On a spraying drone's landing gear, a cross tube keeps the splayed legs from spreading. Design the front half of the clamp that joins it to a leg; a matching back half closes from behind. Both tubes' axes lie in the parting plane and cross at the datum. The leg is 25 mm across and runs straight through. The cross tube is 20 mm across, leaves at 103.4° from the leg's downward direction, begins 18 mm from the datum, and has a 4.5 mm hole at 36 mm, square to the parting plane. A hard landing with a full tank pulls on the cross tube with about 210 N. Mud, pesticide and hosing are daily. The yearly number is 2,400.

Two tubes meeting at an odd angle are simple to mould and awkward to machine, so this is glass-filled nylon with 3.5 mm walls.

Friction alone shouldn't hold 210 N on wet tubes. An M4 bolt therefore passes through clamp and cross tube at the 36 mm hole, in a boss that ends 14.5 mm above the tubes' axes and gives its head a flat seat above the round wall. The leg isn't drilled, since the pull presses the clamp against its side.

Three more bosses, 10 mm across, take screws that draw the halves together: one behind the leg and two in the corners between the tubes. Their 4.6 mm holes let the screws pass into the back half. The parting face stops 0.5 mm short of the tubes' axes, so the clamp grips before it closes.

The shell covers 26 mm of leg each way and reaches 48 mm out, which covers 30 mm of cross tube. Its ends are cones, which gives the mould its draft.

The model, in build123d:

```python
"""Tee clamp."""

import math
from build123d import *

CLEARANCE = {3: 3.4, 4: 4.5, 5: 5.5, 6: 6.6}
ON_BASE = (Align.CENTER, Align.CENTER, Align.MIN)
ARM_Z = 545
BEAM_H = 40
SIDE_Y = 155
LEG_X = 208
CAST_WALL = 3.5
SPLIT = 0.5
CORNER_TOP = BEAM_H / 2 + CAST_WALL
GEAR_D = 25
KNEE_Z, FOOT_Y, TOE_X, HEEL_X, ARCH_X, ARCH_Z = 431, 262, 394, 182, 112, 117
PAD_D = 42
FOOT_Z = PAD_D / 2
LEG_SEAT_Z = ARM_Z - CORNER_TOP
LEG_ROOF = 4
BRACE_D = 20
TEE_WALL, TEE_HALF, TEE_BRANCH, TEE_BOSS_D, TEE_BOSS_H = 3.5, 26, 48, 10, 9.5
TEE_BOLT_AT, TEE_BOLT_H = 36, 14.5  # a bolt through tee and brace takes the pull of a landing
PLASTIC_DRAFT = 1.5


def polar(r, angle):
    return r * math.cos(math.radians(angle)), r * math.sin(math.radians(angle))


def outline(points, radius=0, plane=Plane.XY):
    """A polygon with rounded corners."""
    with BuildSketch(plane) as sketch:
        Polygon(*points, align=None)
        if radius:
            fillet(sketch.vertices(), radius)
    return sketch.sketch


def turned(profile, axis=Axis.Z, mode=Mode.ADD):
    """Revolves a profile: (radius, z) about Z, or (x, radius) about X."""
    revolve(outline(profile, plane=Plane.XZ), axis, mode=mode)


def post(places, d, z0, z1, draft=0, mode=Mode.ADD):
    """Round posts, d across at z0, that narrow towards z1."""
    tip = d / 2 - abs(z1 - z0) * math.tan(math.radians(draft))
    for x, y in places:
        with Locations(Plane((x, y, z0), z_dir=(0, 0, z1 - z0))):
            if draft:
                Cone(d / 2, tip, abs(z1 - z0), align=ON_BASE, mode=mode)
            else:
                Cylinder(d / 2, abs(z1 - z0), align=ON_BASE, mode=mode)


def splayed(x, z):
    """A point of the left loop, which leans outward below the knee."""
    return Vector(x, SIDE_Y + (FOOT_Y - SIDE_Y) * (KNEE_Z - z) / (KNEE_Z - FOOT_Z), z)


GEAR_HALF = [Vector(LEG_X, SIDE_Y, LEG_SEAT_Z - LEG_ROOF), splayed(LEG_X, KNEE_Z), splayed(TOE_X, FOOT_Z), splayed(HEEL_X, FOOT_Z), splayed(ARCH_X, ARCH_Z)]
LEG_WAY = (GEAR_HALF[2] - GEAR_HALF[1]).normalized()
TEE_ANGLE = math.degrees(math.asin(LEG_WAY.Y))
TEE_WAY = (*polar(1, 90 + TEE_ANGLE), 0)  # the leg runs down along x, the brace away along this
TEE_SCREWS = [(0, -19), (TEE_WAY[0] * 20 + 17.5, 19.5), (TEE_WAY[0] * 20 - 17.5, 19.5)]
TEE_BOLT = [polar(TEE_BOLT_AT, 90 + TEE_ANGLE)]


def tee_tubes(grow, past):
    """The leg and the brace, thickened by grow; the ends are cones, for draft."""
    with BuildPart() as body:
        r, end = GEAR_D / 2 + grow, TEE_HALF + past
        turned([(-end - 3, 0), (-end, r), (end, r), (end + 3, 0)], Axis.X)
        r, end = BRACE_D / 2 + grow, TEE_BRANCH + past
        revolve(outline([(0, 0), (0, r), (end, r), (end + 3, 0)], plane=Plane((0, 0, 0), x_dir=TEE_WAY, z_dir=(TEE_WAY[1], -TEE_WAY[0], 0))), Axis((0, 0, 0), TEE_WAY))
    return body.part


hole_d = 4.6

with BuildPart() as part:
    add(tee_tubes(TEE_WALL, 0))
    post(TEE_SCREWS, TEE_BOSS_D, 0, TEE_BOSS_H, PLASTIC_DRAFT)
    post(TEE_BOLT, TEE_BOSS_D + 1, BRACE_D / 2 - 1, TEE_BOLT_H, PLASTIC_DRAFT)
    add(tee_tubes(0, 8), mode=Mode.SUBTRACT)
    post(TEE_BOLT, CLEARANCE[4] + 0.1, TEE_BOLT_H, 0, 0.6, Mode.SUBTRACT)
    post(TEE_SCREWS, hole_d, TEE_BOSS_H, 0, 0.6, Mode.SUBTRACT)
    split(bisect_by=Plane.XY.offset(SPLIT))

result = part.part
```
